At the foot of a lifter's mast, a belt-driven sleeve turns in two ball bearings, 12 x 21 x 5 mm. Design what holds them.

It fixes to the mast's rear wall. Measure forward from that wall's inner face, and down from the belt's centre plane. The sleeve's axis is 25 mm forward. The pulley needs the upper bearing's top face at 18.5 mm down. Two M4 countersunk screws come through the wall on the middle line, 25.5 and 41.5 mm down, and reach 6 mm in.

The belt pulls towards the wall with up to 330 N, at 620 rpm. When the platform is lowest, the carriage comes down around this part. Its side plates are 15 mm either side of the middle and its front web is 40 mm forward, with 4 mm weld beads in the two corners between them. We need 400 a year.

Space decides this one. The block is 28 mm wide and 39 mm deep, which leaves 1 mm to the carriage on three sides. The two front edges are chamfered by 5 mm so that the weld beads pass.

It is milled from 6061 aluminium bar. The bearings go in from top and bottom, into seats 5 mm deep and bored 0.01 mm under size for a light press. An 18 mm bore joins them and leaves a shoulder for each outer ring. The thinnest wall beside a seat is 3.5 mm.

Height sets the bearing loads. At 30 mm the bearings' centres are 25 mm apart, and the belt pulls 21 mm above the upper one. So the upper takes 330 x 46 / 25, or about 610 N, and the lower 280 N, both within what such a bearing stands. The pull tips the block about its top rear edge with 330 N x 18.5 mm. That puts about 245 N on the lower screw, so two M4 screws are enough. Their threads are 7 mm deep, and stay clear of the bearing seats.

The model, in CadQuery:

```python
"""Bearing block.

x = 0 is the wall's inner face, and forward is -x; SCREW_X alone counts from the wall's outer face.
z = 0 is the block's underside, 48.5 below the belt's centre plane, and z points up.
"""

import cadquery as cq

REAR_WALL = 10
WELD_ROOM = 5
B6801 = (12, 14.9, 21, 5)
SCREW_X = -35
BLOCK_L = 39
BLOCK_W = 28
BLOCK_H = 30
BLOCK_PASS = 18
BLOCK_SCREW_Z = (7, 23)
BLOCK_TAP = 7
SEAT_FIT = 0.01

bore_x = SCREW_X + REAR_WALL
seat_d = B6801[2] - SEAT_FIT

block = (
    cq.Workplane("XY", origin=(-BLOCK_L, 0, 0))
    .box(BLOCK_L, BLOCK_W, BLOCK_H, centered=(False, True, False))
    .edges("|Z and <X")
    .chamfer(WELD_ROOM)  # the carriage's welds pass here
)

bore = cq.Workplane("XY", origin=(bore_x, 0, 0)).circle(BLOCK_PASS / 2).extrude(BLOCK_H)
block = block.cut(bore)
for z in (0, BLOCK_H - B6801[3]):
    seat = cq.Workplane("XY", origin=(bore_x, 0, z)).circle(seat_d / 2).extrude(B6801[3])
    block = block.cut(seat)

taps = (
    cq.Workplane("YZ")
    .pushPoints([(0, z) for z in BLOCK_SCREW_Z])
    .circle(4 / 2)
    .extrude(-BLOCK_TAP)
)
block = block.cut(taps)

result = block
```
